The disc brake behind a motor has an open ring gap between its shield and its magnet body. We need a cover that keeps dust and spray out, in wet halls up to 40 °C and with traces of grease about.

Positions run backwards from the shield's brake face:
- Shield: Ø150 land from -6 to 0, with a shoulder at -6.
- Magnet body: Ø150 from +20, with a groove 2 wide and 1.5 deep from +23 to +25.
- A cable bush stands out of the body from +28.5.
- Between them a Ø148 steel plate slides 0.3 mm.

As the linings wear, the fitter moves the body and its bush up to 2 mm towards the shield. He must be able to push the cover aside by hand to measure the brake gap, then put it back. It carries no outside load. The cowl around it has a Ø198 bore. 4,000 a year.

The cover must bridge 20 mm, follow a body that moves and come aside by hand. That calls for an elastic band, compression moulded in nitrile rubber, which stands the grease.

- **Bore 148.8.** Stretched onto Ø150, by 0.8%, it grips both lands. Even unstretched it would clear the Ø148 plate by 0.4 mm all round.
- **Length 31, from -4 to +27.** It laps the shield by 4 mm and leaves 2 mm before the shoulder, which the wear uses up. At the back it stops 1.5 mm short of the bush.
- **Inner bead, 1.6 wide and 0.9 high.** It drops into the body's groove, so the band moves with the body when the gap is reset and can't creep off.
- **Moulding.** The bead is an undercut, but stripping it off the core takes only (148.8 - 147) / 147 = 1.2% of stretch, so the core can be one piece. The wall is 2.5 mm.

The model, in build123d:

```python
"""Dust band. z runs backwards from its front edge, so z = 0 here is -4 from the shield's brake face."""

from build123d import *

HOUSING_X = 38
HOUSING_L = 194
REAR_X = HOUSING_X + HOUSING_L
BRAKE_X = 260
REAR_LUG_L = 22
BRAKE_D = 150
BRAKE_GAP = 0.3
WEAR = 2
DISC_T = 6
LINING_T = 3
ARMATURE_T = 7.7
ARMATURE_X = BRAKE_X + DISC_T + 2 * LINING_T
MAGNET_X = ARMATURE_X + ARMATURE_T + BRAKE_GAP
BAND_X, BAND_L, BAND_T, BAND_GRIP, BEAD_Z, BEAD_W, BEAD_H = REAR_X + REAR_LUG_L + WEAR, 31, 2.5, 0.6, 3, 2, 1.5


def outline(*corners):
    """A closed outline through corners (u, v) or (u, v, radius)."""
    with BuildSketch() as sketch:
        with BuildLine():
            Polyline(*[corner[:2] for corner in corners], close=True)
        make_face()
        for u, v, radius in (corner for corner in corners if len(corner) == 3):
            fillet(sketch.vertices().sort_by_distance((u, v))[0], radius)
    return sketch.sketch


def turned(*corners, mode=Mode.ADD):
    """Revolves an outline of (r, z) about z."""
    revolve(Plane.XZ * outline(*corners), Axis.Z, mode=mode)


def ring(outer, bore, start, end, mode=Mode.ADD):
    turned((bore / 2, start), (outer / 2, start), (outer / 2, end), (bore / 2, end), mode=mode)


bore, bead = BRAKE_D - 2 * BAND_GRIP, MAGNET_X + BEAD_Z - BAND_X
with BuildPart() as part:
    ring(bore + 2 * BAND_T, bore, 0, BAND_L)
    ring(BRAKE_D, BRAKE_D - 2 * BEAD_H, bead + 0.2, bead + BEAD_W - 0.2)

result = part.part
```
